Two M12 × 1 proximity sensors tell a robot when its lift is at the bottom and at the top, and need a common holder, 150 a year. It stands on a flat lid with two M5 threads, 20 mm apart. A steel flag moves vertically past it; with the lid's top and the flag's face as datums, the sensors' axes must be 28 and 106 mm up, one above the other, pointing at the flag with 2 mm of air. The threads lie 38 mm back from the flag's face, on either side of the sensors' plane. Each sensor has one lock nut and projects up to 17 mm from it. A cable duct stands 24 mm to one side of that plane, and the lifting plate comes down to 133 mm above the lid. Load is only vibration from driving.

A plain angle does this: one foot and one upright, laser-cut from 4 mm S235, bent once and zinc plated.

The upright's front face stands 15 mm from the flag. Adding its 4 mm thickness, a sensor that projects 17 mm from its lock nut ends 2 mm from the flag. The sensor holes are tapped M12 × 1, so the gap is set by turning the sensor, and a single nut locks it. Four millimetres gives four threads.

The foot is 34 mm long and points away from the flag, which keeps the flag's path free. Its two 5.5 mm holes lie 23 mm behind the front face, clear of the bend.

At 36 mm wide the bracket keeps 6 mm from the nearest duct and leaves material round each 12 mm thread. It is 124 mm high, 18 mm above the upper sensor's axis and 9 mm below the lifting plate.

The model, in CadQuery:

```python
"""Limit bracket."""

import cadquery as cq

ANGLE_T = 4
STROKE = 60
LID_Z = 70
LID_T = 15
LID_TOP = LID_Z + LID_T
FLAG_Z = 122
FLAG_TARGET = (34, 18)
LIMIT_W = 36
LIMIT_FOOT = 34
LIMIT_SCREW = (10, 23)
SENSOR_D = 12
CLEAR = {3: 3.4, 4: 4.5, 5: 5.5, 6: 6.6, 8: 9}  # ISO 273, medium
SIDES = (1, -1)


def angle(width, foot, height, foot_holes, foot_d, upright_holes, upright_d):
    """A bent angle: its upright's outer face on y = 0, its foot toward -y."""
    bend = 2 * ANGLE_T
    bracket = (
        cq.Workplane("YZ")
        .moveTo(-foot, 0)
        .lineTo(-bend, 0)
        .tangentArcPoint((0, bend), relative=False)
        .lineTo(0, height)
        .lineTo(-ANGLE_T, height)
        .lineTo(-ANGLE_T, bend)
        .tangentArcPoint((-bend, ANGLE_T), relative=False)
        .lineTo(-foot, ANGLE_T)
        .close()
        .extrude(width / 2, both=True)
    )
    foot_cut = cq.Workplane("XY").pushPoints(foot_holes).circle(foot_d / 2).extrude(ANGLE_T)
    upright_cut = cq.Workplane("XZ").pushPoints(upright_holes).circle(upright_d / 2).extrude(ANGLE_T)
    return bracket.cut(foot_cut).cut(upright_cut)


LIMIT_HOLES = [(s * LIMIT_SCREW[0], -LIMIT_SCREW[1]) for s in SIDES]
LIMIT_TAPS = [(0, FLAG_Z - LID_TOP + z) for z in (-FLAG_TARGET[1] / 2, STROKE + FLAG_TARGET[1] / 2)]  # the flag's edge meets a sensor's axis at each end of the stroke


result = angle(LIMIT_W, LIMIT_FOOT, LIMIT_TAPS[1][1] + LIMIT_W / 2, LIMIT_HOLES, CLEAR[5], LIMIT_TAPS, SENSOR_D)
```
